Two of these hold the carrying handle to the side of a portable wooden case, 92 mm apart between centres. Each traps one side of a rectangular wire loop against the wall and lets it swing 81° either way. The wire is 2.2 mm thick; the trapped side is straight for 14.2 mm between its bends. The wall is pine, 21 mm thick and 24 mm high, and the wire's axis crosses it at right angles to its length, centred 15 mm above the lower edge. The case hangs from the handle, so the pull is square to the wall: 50 N on each bracket. The part is handled and seen, and gets damp. Production is 40,000 a year.

A strip with a hump over the wire is enough, fixed by a screw on each side. It is pressed from 0.8 mm mild steel in a progressive die and brass plated against damp.

The strip is 14 mm wide, so it stays on the wire's straight part and within the wall's height. The hump has 45° flanks and a 1.3 mm inside radius round the 1.1 mm wire radius, so the loop turns freely and the bracket stands only 3.5 mm off the wall.

Holes of 3.8 mm, 28 mm apart, take 3.5 mm round-head screws, each pulled with 25 N. Between the heads 21 mm of strip is free. Taken as simply supported, 50 N gives 262 N mm and 176 MPa, under the steel's typical yield of about 200 MPa; the clamped ends lower that.

The 44 mm length ends in curves with rounded corners, kind to the hand.

The part in FreeCAD (millimetres):

```python
"""Bracket."""

from math import cos, radians, sin

import FreeCAD as App
import Part
from FreeCAD import Vector

BRACKET_L, BRACKET_W, BRACKET_T, BRACKET_END_R, BRACKET_CORNER = 44, 14, 0.8, 11, 2
BRACKET_HOLES, BRACKET_HOLE_D = [(x, 0) for x in (-14, 14)], 3.8
HUMP_ANGLE, HUMP_R, LOOP_Z = 45, 1.3, 1.4
FLANK = (LOOP_Z + HUMP_R - (2 * HUMP_R + BRACKET_T) * (1 - cos(radians(HUMP_ANGLE)))) / sin(radians(HUMP_ANGLE))
FOOT = BRACKET_L / 2 - FLANK * cos(radians(HUMP_ANGLE)) - (2 * HUMP_R + BRACKET_T) * sin(radians(HUMP_ANGLE))
END_SPARE = 1  # extra strip at each end, trimmed off by the rounded outline
BRACKET_PATH = [
    FOOT + END_SPARE,
    (HUMP_ANGLE, HUMP_R),
    FLANK,
    (-2 * HUMP_ANGLE, HUMP_R),
    FLANK,
    (HUMP_ANGLE, HUMP_R),
    FOOT + END_SPARE,
]


def polar(length, angle):
    """Vector in the XZ plane, at an angle from +X towards +Z."""
    return Vector(length * cos(radians(angle)), 0, length * sin(radians(angle)))


def bent_section(start, heading, path, t):
    """Section of a bent strip. The path lists straights (length) and bends (angle, inside radius)."""
    edges = []
    point = start
    back = [(-step[0], step[1]) if isinstance(step, tuple) else step for step in reversed(path)]
    # out along the lower face, back along the upper one, with the strip always on the left
    for side in (path, back):
        for step in side:
            if isinstance(step, tuple):
                angle, r = step
                if angle > 0:
                    r += t
                middle = point + polar(2 * r * sin(radians(abs(angle) / 4)), heading + angle / 4)
                end = point + polar(2 * r * sin(radians(abs(angle) / 2)), heading + angle / 2)
                edges.append(Part.Arc(point, middle, end).toShape())
                heading += angle
            else:
                end = point + polar(step, heading)
                edges.append(Part.LineSegment(point, end).toShape())
            point = end
        end = point + polar(t, heading + 90)
        edges.append(Part.LineSegment(point, end).toShape())
        point = end
        heading += 180
    return Part.Face(Part.Wire(edges))


def slot(length, width, z, height):
    """Upright slot-shaped block, centred on the Z axis and lying along X."""
    r = width / 2
    x = length / 2 - r
    edges = [
        Part.LineSegment(Vector(-x, -r, z), Vector(x, -r, z)).toShape(),
        Part.Arc(Vector(x, -r, z), Vector(x + r, 0, z), Vector(x, r, z)).toShape(),
        Part.LineSegment(Vector(x, r, z), Vector(-x, r, z)).toShape(),
        Part.Arc(Vector(-x, r, z), Vector(-x - r, 0, z), Vector(-x, -r, z)).toShape(),
    ]
    return Part.Face(Part.Wire(edges)).extrude(Vector(0, 0, height))


start = Vector(-BRACKET_L / 2 - END_SPARE, -BRACKET_W / 2, 0)
strip = bent_section(start, 0, BRACKET_PATH, BRACKET_T).extrude(Vector(0, BRACKET_W, 0))
outline = slot(BRACKET_L, 2 * BRACKET_END_R, -BRACKET_W, 2 * BRACKET_W)
holes = [
    Part.makeCylinder(BRACKET_HOLE_D / 2, 2 * BRACKET_W, Vector(x, y, -BRACKET_W))
    for x, y in BRACKET_HOLES
]

bracket = strip.common(outline)
corners = [e for e in bracket.Edges if isinstance(e.Curve, Part.Line) and abs(e.Curve.Direction.z) > 0.999]
result = bracket.makeFillet(BRACKET_CORNER, corners).cut(holes)
Part.show(result)
```
